- Joins a drone's landing leg to the underside of a corner node; the leg's socket tube and a gusset are welded to it.
- Datum: centre of the node's flat underside, X outward along the arm.
- Three M6 bolts come down through the node at (−24,33), (−24,−33) and (48,0). Their tips end 8.5 mm below its face.
- Socket tube: 41.3 mm outside, leaning 25° outward. Its axis meets the flange's lower face at X 17.7, and at Y 9.2 to one side or the other, depending on the corner.
- The gusset, 4.8 mm thick, runs inward from the tube to X −31.
- Loads: 500 N of pull in flight, half of the hanging hose; about 1,050 N of push if the loaded aircraft lands on two legs.
- Outdoors, wet. 200 a year.

The flange has to be welded and also hold threads, so it is 6061-T6 plate, laser-cut and then tapped M6 in three places.

The bolt tips set the thickness. At 9.53 mm, a stock plate, the threads engage for 8.5 mm, 1.4 times the bolt's diameter, and the tips stay 1 mm inside the lower face. Nothing sticks out where the tube is welded.

The outline follows the bolts and the weld. It is 86 mm wide at the inner end, round the two bolts there, and narrows to 40 mm at the outer end, just past the single bolt there. It starts at X −35, just past the gusset's foot. Because the outline and the holes are symmetrical about X, the same plate serves left and right corners; only the place of the welded tube changes sides.

The model, in CadQuery:

```python
"""Leg flange. Z counts up from its lower face, where the tube is welded; the node's underside, the brief's datum, is at Z 9.53."""

import cadquery as cq

SLAB = 9.53
LEG_BOLTS = ((-24, 33), (-24, -33), (48, 0))

# The outline's corners (x, y, radius), symmetric in y
half = [(-35, 43, 6), (26, 40, 15), (59, 20, 8)]
corners = half + [(x, -y, radius) for x, y, radius in reversed(half)]

flange = cq.Workplane("XY").polyline([(x, y) for x, y, _ in corners]).close().extrude(SLAB)
for x, y, radius in corners:
    flange = flange.edges(cq.selectors.NearestToPointSelector((x, y, SLAB / 2))).fillet(radius)

flange = (
    flange.faces(">Z")
    .workplane(origin=(0, 0, SLAB))
    .pushPoints(LEG_BOLTS)
    .hole(6)
)

result = flange
```
